In a sealed underwater tube, a power converter gives off about 100 W, which has to reach the sea through the end cap, with the converter at most 35 K above the water. Measure from the tube's axis and the cap's inner face. The converter's base is 112 x 100 mm, faces up, begins 20 mm from the cap and has M4 screws on 102 x 82 mm. An electronics tray lies above, its underside 2.4 mm below the axis, starting 18 mm from the cap; its M4 screws form a 56 x 70 mm pattern centred 70 mm from the cap. The tray's far end is held by the tube. The cap has two M5 threads 36 mm apart, 6.6 mm above the axis. Cable ports on a 108 mm circle, one at each side level with the axis, must stay free. A resistor fills the space from 16.5 mm below the axis. Dry air; 60 a year.

Heat decides the section, so I mill one L-shaped block from 6061: no joint lies between plate and flange.

The plate is 12.7 mm thick, which leaves 1.4 mm above the resistor. Over the converter it has the full 112 x 100 mm. With 98 W spread along it, the mean rise is 98 × 0.1 / (3 × 167 × 0.112 × 0.0127) = 14 K. A neck 72 mm wide then passes between the ports. Its 14 mm to the middle of the flange add 98 × 0.014 / (167 × 0.072 × 0.0127) = 9 K. That makes 23 K and leaves 12 K for the pasted joints and the cap.

The flange is 12 mm thick and 31.75 mm high, and lies flat on the cap under two M5 screws. It ends 6 mm short of the tray. Eight M4 threads through the plate hold the tray from above and the converter from below. The neck's inner corners have a 10 mm radius, which suits a stout cutter.

The model, in CadQuery:

```python
"""Heat bridge. Carries converter and tray, and leads their heat into the end cap: 0.35 K/W to the sea.

z points up from the tray's underside, which lies 2.38 below the tube's axis; the cap's inner face is at y = 129.
"""

import cadquery as cq

CLEAR = {2: 2.4, 2.5: 2.7, 3: 3.4, 4: 4.5, 5: 5.5, 6: 6.6, 8: 9, 10: 10.5}
TRAY_W = 138
TRAY_L = 258
CONVERTER_AT = (0, 59)
CONVERTER_SIZE = (112, 100, 28)
MODULE_EAR = (10, 5)
BRIDGE_T, BRIDGE_H, BRIDGE_NECK, BRIDGE_FLANGE, BRIDGE_R = 12.7, 31.75, 72, 12, 10  # the heat bridge, from the converter to the end cap
BRIDGE_BOLTS, BRIDGE_BOLT_Z, TRAY_BOLTS = 36, 9, (56, 70)


def pair(distance):
    return [(-distance / 2, 0), (distance / 2, 0)]


def grid(across, along, centre=(0, 0)):
    return [(centre[0] + a * across / 2, centre[1] + b * along / 2) for a in (-1, 1) for b in (-1, 1)]


def module_holes(size, centre=(0, 0)):
    return grid(size[0] - MODULE_EAR[0], size[1] - 18, centre)


TRAY_BRIDGE = grid(*TRAY_BOLTS, CONVERTER_AT)
BRIDGE_CONVERTER = module_holes(CONVERTER_SIZE, CONVERTER_AT)


def heat_bridge_blank():
    base = cq.Workplane("XY", origin=(0, 0, -BRIDGE_T))
    neck_length = TRAY_L / 2 - CONVERTER_AT[1]
    body = base.center(*CONVERTER_AT).rect(*CONVERTER_SIZE[:2]).extrude(BRIDGE_H)
    # the neck passes between the cap's ports
    neck = base.center(0, TRAY_L / 2 - neck_length / 2).rect(BRIDGE_NECK, neck_length).extrude(BRIDGE_H)
    return (
        body.union(neck)
        .edges("|Z")
        .filter(lambda e: abs(e.Center().x) < BRIDGE_NECK / 2 + 0.01 and e.Center().y < TRAY_L / 2 - 0.01)
        .fillet(BRIDGE_R)
        .edges("|Z")
        .filter(lambda e: abs(e.Center().x) > CONVERTER_SIZE[0] / 2 - 0.01)
        .fillet(3)
    )


above_plate = (
    cq.Workplane("XY")
    .box(TRAY_W, TRAY_L, BRIDGE_H, centered=(True, False, False))
    .translate((0, TRAY_L / 2 - BRIDGE_FLANGE - TRAY_L, 0))
)

bridge = (
    heat_bridge_blank()
    .cut(above_plate)
    .copyWorkplane(cq.Workplane("XY"))
    .pushPoints(TRAY_BRIDGE + BRIDGE_CONVERTER)
    .hole(4)
    .copyWorkplane(cq.Workplane("XZ", origin=(0, TRAY_L / 2 - BRIDGE_FLANGE, BRIDGE_BOLT_Z)))
    .pushPoints(pair(BRIDGE_BOLTS))
    .hole(CLEAR[5], BRIDGE_FLANGE)
)

result = bridge
```
